In an RF matching network, one short conductor leads from a capacitor's spring contact to a coil. Datum: the lower of the contact's two screws, on the contact's back face; z points up, y away from the contact.

- Contact: M3 screws at z = 0 and 8. Its leaf bends toward +y from about z = 14, and must stay free to spring.
- Coil: a straight vertical leg of 4 mm copper wire at y = 15.1, which ends at z = -34.4. The winding behind it reaches down to z = -25.4.
- Earthed floor at z = -56.
- Current: up to 12 A at 13.56 MHz.
- The joint with the coil must hold the coil's front end in place.
- Few are needed: 100 a year.

At 13.56 MHz the current runs in the outer 0.02 mm of the metal, so surface counts, not section. A flat strip of 12 × 1 mm has 26 mm of girth. Over 46 mm of length that makes about 1.7 mΩ, and 12² × 0.0017 = 0.24 W. Copper with a silvered skin keeps it there.

The strip is an angle, laser cut and bent once. Its upright leg lies on the contact under both M3 screws and ends at z = 12, short of the leaf's bend.

The foot lies at z = -30.9, under the winding and 25 mm above the floor. The coil's leg passes through a 4.2 mm hole and stands out 3.5 mm below, which gives the solder a good hold. At 1 mm thick, the strap is stiff enough to carry that end of the coil.

The part in FreeCAD (millimetres):

```python
"""Load strap. z = 0 is the underside of its foot, 30.9 below the contact's lower screw."""

import math
import FreeCAD as App
import Part
from FreeCAD import Vector

M2, M3, M4, M5, M6 = 2, 3, 4, 5, 6
CLEAR = {M2: 2.4, M3: 3.4, M4: 4.5, M5: 5.5, M6: 6.6}
NUT = {M4: (7, 3.2), M5: (8, 4.7)}  # across flats, height
KNOB_Z = 137
TUNE_X = 88
LOAD_X = 132
VANES = 12
VANE_T = 0.8
VANE_GAP = 1.2
SPACER_L = VANE_T + 2 * VANE_GAP
VANE_PITCH = VANE_T + SPACER_L
CHEEK_T = 8
MODULE = 0.8
PINION_TEETH = 18
WHEEL_TEETH = 33
GEAR_CENTRES = MODULE * (PINION_TEETH + WHEEL_TEETH) / 2
ROTOR_Z = KNOB_Z + GEAR_CENTRES
SPAN = 2 * NUT[M4][1] + (VANES + 1) * VANE_PITCH
CAPACITORS = [(LOAD_X, 84), (TUNE_X, 186)]  # axis, and the front cheek's inner face
WIPER_T = 0.5
WIPER_SCREWS = (-20, -28)
STRAP_W = 12
STRAP_T = 1
STRAP_Z = 98.5
STRAP_TRIM = 2  # the strap ends short of the wiper's crank
WIPER_BACK = SPAN + CHEEK_T + WIPER_T
LOAD_COIL_D = 28
LOAD_COIL_Y = 180
LOAD_HOLE = 4.2


def angle_strap(reach, height, width, t, foot_holes, leg_holes):
    """A strap whose foot runs along +y on z = 0 and whose leg stands on y = 0; holes are (diameter, place)."""
    x = -width / 2
    top = height + width / 2
    end = reach + width / 2
    bend = 2 * t  # outside radius, and the bend's centre in y and z
    outer = bend - bend * math.sqrt(0.5)
    inner = bend - t * math.sqrt(0.5)

    edges = [
        Part.LineSegment(Vector(x, 0, top), Vector(x, 0, bend)).toShape(),
        Part.Arc(Vector(x, 0, bend), Vector(x, outer, outer), Vector(x, bend, 0)).toShape(),
        Part.LineSegment(Vector(x, bend, 0), Vector(x, end, 0)).toShape(),
        Part.LineSegment(Vector(x, end, 0), Vector(x, end, t)).toShape(),
        Part.LineSegment(Vector(x, end, t), Vector(x, bend, t)).toShape(),
        Part.Arc(Vector(x, bend, t), Vector(x, inner, inner), Vector(x, t, bend)).toShape(),
        Part.LineSegment(Vector(x, t, bend), Vector(x, t, top)).toShape(),
        Part.LineSegment(Vector(x, t, top), Vector(x, 0, top)).toShape(),
    ]
    part = Part.Face(Part.Wire(edges)).extrude(Vector(width, 0, 0))

    for d, y in foot_holes:
        part = part.cut(Part.makeCylinder(d / 2, 3 * t, Vector(0, y, -t)))
    for d, z in leg_holes:
        part = part.cut(Part.makeCylinder(d / 2, 3 * t, Vector(0, -t, z), Vector(0, 1, 0)))
    return part


def wiper_strap(reach, foot_holes):
    screws = [(CLEAR[M3], ROTOR_Z + z - STRAP_Z) for z in WIPER_SCREWS]
    return angle_strap(reach, screws[0][1] - STRAP_TRIM, STRAP_W, STRAP_T, foot_holes, screws)


def make_load_strap():
    reach = LOAD_COIL_Y - LOAD_COIL_D / 2 - CAPACITORS[0][1] - WIPER_BACK
    return wiper_strap(reach, [(LOAD_HOLE, reach)])


result = make_load_strap()
Part.show(result)
```
